Under the tail of a 0.8 kg toy robot, two small castors swivel freely; this part carries one roller. Heights are from the floor, on the swivel axis. The base has a round well 25.6 mm across with its roof at 17.7 mm. An ABS bush rises from the roof, 8.8 long with a 5.1 bore, and its top is 8 across. The roller is 15 in diameter and 6 wide with a 2.2 bore. It runs on a steel pin 2 × 10, which has a knurl of 2.09 near one end. The castor must follow when the robot turns and stay in when it is lifted. At worst one castor takes the whole weight, 8 N, with 4 N sideways at the floor. Yearly need: 100,000.

To follow, the roller must trail the swivel axis. The well's radius of 12.8 mm less the roller's 7.5 leaves 5.3, so I take a trail of 4.5. Acetal slides on the ABS bush without grease, and moulding makes fork and stem in one piece.

The stem is 5 mm at its root and 9 long, 0.2 longer than the bush. A screw with a washer head in its end therefore holds the castor without clamping it. Bending of 4 × 17.7 = 71 N mm sideways and 8 × 4.5 = 36 from the trail gives the stem about 7 MPa.

A collar of 7 mm turns against the roof and keeps the bridge 0.5 below it. The bridge clears the roller by 0.7. The cheeks stand 6.2 apart at the top and open slightly downward for draft. One side core forms both 2 mm pin holes; the knurl bites in one cheek, and the roller turns on the plain shank.

The part in CadQuery (millimetres):

```python
"""Castor fork."""

import math
import cadquery as cq

WALL = 1.5
FINE_DRAFT = math.tan(math.radians(0.8))  # ribs, bosses and bores
PLAY = 0.1  # a side, between pieces that lie in each other; also what a mould holds
LEAD_IN = 0.4
PILOT_D = 1.75
PIN_D = 2
CASTOR_TRAIL = 4.5
ROLLER_R = 7.5
ROLLER_W = 6
FORK_W = 10
FORK_TOP = 17.2
CASTOR_SEAT = 17.7
CASTOR_STEM_D = 5
CASTOR_STEM_L = 9

FORK_BRIDGE = FORK_TOP - WALL

eye, collar_d, top = 3, CASTOR_STEM_D + 2, CASTOR_SEAT + CASTOR_STEM_L
front, rear = -collar_d / 2 - 0.3, CASTOR_TRAIL + eye

# Side view (y, z, corner radius)
cheek = [
    (front, FORK_TOP, 0),
    (front + 0.1, FORK_BRIDGE - 1.5, 2),
    (CASTOR_TRAIL - eye + 0.6, ROLLER_R - eye, eye),
    (rear - 0.2, ROLLER_R - eye, 2.5),
    (rear, FORK_TOP, 0),
]
side = (
    cq.Workplane("YZ", origin=(-FORK_W, 0, 0))
    .polyline([(y, z) for y, z, _ in cheek])
    .close()
    .extrude(2 * FORK_W)
)
for y, z, radius in cheek:
    if radius:
        side = side.edges(cq.selectors.NearestToPointSelector((0, y, z))).fillet(radius)

# Front view (x, z): two drafted cheeks under the bridge
outer, inner = FORK_W / 2, ROLLER_W / 2 + PLAY
outer_foot = outer - FINE_DRAFT * FORK_TOP
inner_foot = inner + FINE_DRAFT * FORK_BRIDGE
fork = (
    cq.Workplane("XZ", origin=(0, 20, 0))
    .polyline([
        (-outer, FORK_TOP),
        (-outer_foot, 0),
        (-inner_foot, 0),
        (-inner, FORK_BRIDGE),
        (inner, FORK_BRIDGE),
        (inner_foot, 0),
        (outer_foot, 0),
        (outer, FORK_TOP),
    ])
    .close()
    .extrude(40)
    .intersect(side)
)

# Collar and stem
stem = (
    cq.Workplane("XZ")
    .polyline([
        (0, FORK_TOP),
        (collar_d / 2, FORK_TOP),
        (collar_d / 2, CASTOR_SEAT),
        (CASTOR_STEM_D / 2, CASTOR_SEAT),
        (CASTOR_STEM_D / 2 - FINE_DRAFT * CASTOR_STEM_L, top),
        (0, top),
    ])
    .close()
    .revolve(360, (0, 0, 0), (0, 1, 0))
)

# Pilot bore with a lead-in at its mouth; it is nominal at half its length
pilot_r, mouth = (PILOT_D - 0.05) / 2, LEAD_IN * 0.75
taper = FINE_DRAFT * (top - FORK_TOP) / 2
pilot = (
    cq.Workplane("XZ")
    .polyline([
        (0, top),
        (pilot_r + taper + mouth, top),
        (pilot_r + taper, top - mouth),
        (pilot_r - taper, FORK_TOP),
        (0, FORK_TOP),
    ])
    .close()
    .revolve(360, (0, 0, 0), (0, 1, 0))
)

roller_pin_hole = (
    cq.Workplane("YZ", origin=(-FORK_W, 0, 0))
    .center(CASTOR_TRAIL, ROLLER_R)
    .circle(PIN_D / 2)
    .extrude(2 * FORK_W)
)

result = fork.union(stem).cut(pilot).cut(roller_pin_hole)
```
